A dispenser's hot tank stands under its cold tank, and two pipes link them through short silicone hoses of 9.5 mm bore, held at both ends by spring band clips: one feeds water in near the hot tank's floor, the other lets its steam out above the cold tank's water. Heights from the underside of the hot tank's floor are 136 mm for the top of its lid, 233 mm for the cold tank's floor and 332 mm for the cold water's surface; the feed pipe is welded into the lid and the vent pipe into the cold tank's floor, both stainless sheet under 1 mm thick with 11.1 mm holes. The water is for drinking and reaches 95 °C, each pipe needs a hose end in the gap between the tanks, and 120,000 pipes are needed a year.

Both jobs need nearly the same length, so one pipe of 160 mm serves both. As the feed, it ends 12 mm above the hot tank's inner floor and leaves 37 mm above the lid for the hose. As the vent, it starts 26 mm below the cold tank's floor and ends about 34 mm above the water.

It is cut from stainless 304 tube, 11 mm outside with a 1.3 mm wall, which suits the weld to thin stainless sheet and hot drinking water.

One end is turned. A short lead-in starts the hose, then comes a bead at the full 11 mm, and behind it a neck of 10 mm. The 9.5 mm hose stretches 16 % over the bead and closes on the neck, so it resists being pulled off. The wall was chosen for this: 0.8 mm remains under the neck. Because the bead is the tube's own diameter, nothing has to be formed or welded on.

The part in OpenSCAD (millimetres):

```openscad
// Long pipe, with its hose end at z = 0.
//
// Above the underside of the hot tank's floor, that end lies at 207 mm in the vent,
// which stands as drawn, and at 173 mm in the feed, which is turned upside down.

$fn = 96;

pipe_d = 11;
pipe_t = 1.3;
pipe_l = 160;
neck_d = 10;
neck_l = 16;

hose_end = [
    [neck_d / 2, 0],
    [pipe_d / 2, 2],
    [pipe_d / 2, 3],
    [neck_d / 2, 3.7],
    [neck_d / 2, neck_l],
    [pipe_d / 2, neck_l + 0.5],
];

bore = pipe_d / 2 - pipe_t;

module tube() {
    rotate_extrude()
        polygon(concat(hose_end, [[pipe_d / 2, pipe_l], [bore, pipe_l], [bore, 0]]));
}

tube();
```
